- Closes the motor's end of a belt case on a camera head, and comes off to reach the motor's pulley.
- Datum: the axis of the driven pulley, on the case's open face; the motor lies toward −x.
- The belt runs in a pocket 40 mm wide, whose round end is centred on the motor's axis at (−103.8, −16).
- M5 threads, 9 mm deep, at x −138.6 and −43, each at y −50.8 and 18.8.
- The case's face reaches from x −146 and from y −57 to 25. Another cover takes over at x −30.5.
- The pulleys end 1 mm below the face, so a hand that leans on the cover must not push it in that far.
- Eight a year; indoors.

The cover only has to keep fingers and dust out of a belt, and stay off a pulley 1 mm below it. The pocket is just 40 mm wide, so even thin sheet is stiff over it: with 50 N in the middle, a 40 mm strip of 2 mm aluminium gives way by 0.04 mm.

I laser-cut it flat from 5052 sheet. It is 115 × 82 mm and ends flush with the case on its outer sides, so there is no edge to catch a cable as the head turns. Toward the other cover it stops at x −31, which leaves a 0.5 mm seam; each cover then comes off alone.

The outer corners have a radius of 4 mm. At the seam's upper corner it is 1 mm, so the gap stays small. Four holes of 5.5 mm take the M5 screws.

CAD program (CadQuery, mm):

```python
"""Motor cover."""

import math
import cadquery as cq

CLEAR = {3: 3.4, 4: 4.5, 5: 5.5, 6: 6.6, 8: 9, 10: 11}
CASE_CORNERS = ((-146, -57), (-31, 25))
COVER_T = 2
HEAD_BELT_C, MOTOR_DROP = 105, 16  # a 290 belt on two pulleys of 16 teeth
MOTOR_AT = (-math.sqrt(HEAD_BELT_C ** 2 - MOTOR_DROP ** 2), -MOTOR_DROP)
NEMA34 = dict(bolts=69.6, pilot=73, square=82, flange=8, long=94)
COVER_SCREW_X = -43
SIDES = (-1, 1)


def grid(dx, dy, x=0, y=0):
    return [(x + i * dx / 2, y + j * dy / 2) for i in SIDES for j in SIDES]


CASE_MOTOR_HOLES = grid(NEMA34["bolts"], NEMA34["bolts"], *MOTOR_AT)
COVER_HOLES = [(x, y) for x in (CASE_MOTOR_HOLES[0][0], COVER_SCREW_X) for _, y in CASE_MOTOR_HOLES[:2]]

(x0, y0), (x1, y1) = CASE_CORNERS
cover = (
    cq.Workplane("XY")
    .moveTo(x0, y0)
    .rect(x1 - x0, y1 - y0, centered=False)
    .extrude(COVER_T)
    .edges("|Z and (<X or <Y)")
    .fillet(4)
    .edges("|Z and >X and >Y")
    .fillet(1)
    .faces(">Z")
    .workplane(origin=(0, 0, 0))
    .pushPoints(COVER_HOLES)
    .hole(CLEAR[5])
)

result = cover
```
